If the rotor of a benchtop centrifuge bursts at 15,060 rpm, with an estimated 5 kJ in it, its pieces must stay inside the machine. In mm from the rotor's axis and the bench, the rotor is 172 across and spans z 163.5 to 211, inside a chilled bowl in a foam cup up to 222 across. The barrier stands on a steel shelf at z 134, ends under a steel frame at z 222.5, and must pass a lock shaft whose surface lies 116 from the axis; 3,000 are made a year, and damp air reaches them.

A burst throws its pieces outward, so the barrier is a closed ring round the rotor. Between foam cup and lock shaft there are only 116 - 111 = 5 mm. A 3 mm wall, 228 mm outside and 222 inside, uses that room and leaves 2 mm to the shaft.

The ring fills the height from shelf to frame, 88.5 mm. It reaches 29.5 mm below the rotor and 11.5 mm above it, so that pieces flying at a slant also meet steel.

Soft DC01 is chosen because it stretches far before it tears. The ring holds 188 cm³; at 270 MPa and 28% stretch that could take 188 x 270 x 0.28 = 14 kJ, against 5. In a burst only part of it stretches, so a burst test has to prove it.

A strip is cut by laser, rolled and butt-welded, which needs no tooling. The ring is welded to its shelf and zinc-plated with it.

The part in CadQuery (millimetres):

```python
"""Guard ring."""

import cadquery as cq

WALL = 3
DECK = 228
FRAME_T = 2.5
SHELF = 134
TOP = DECK - WALL
GUARD_R = 114
GUARD_T = 3
GUARD_TOP = TOP - FRAME_T

outer = 2 * GUARD_R
inner = 2 * (GUARD_R - GUARD_T)
z0 = SHELF
z1 = GUARD_TOP

result = (
    cq.Workplane("XY", origin=(0, 0, z0))
    .circle(outer / 2)
    .circle(inner / 2)
    .extrude(z1 - z0)
)
```
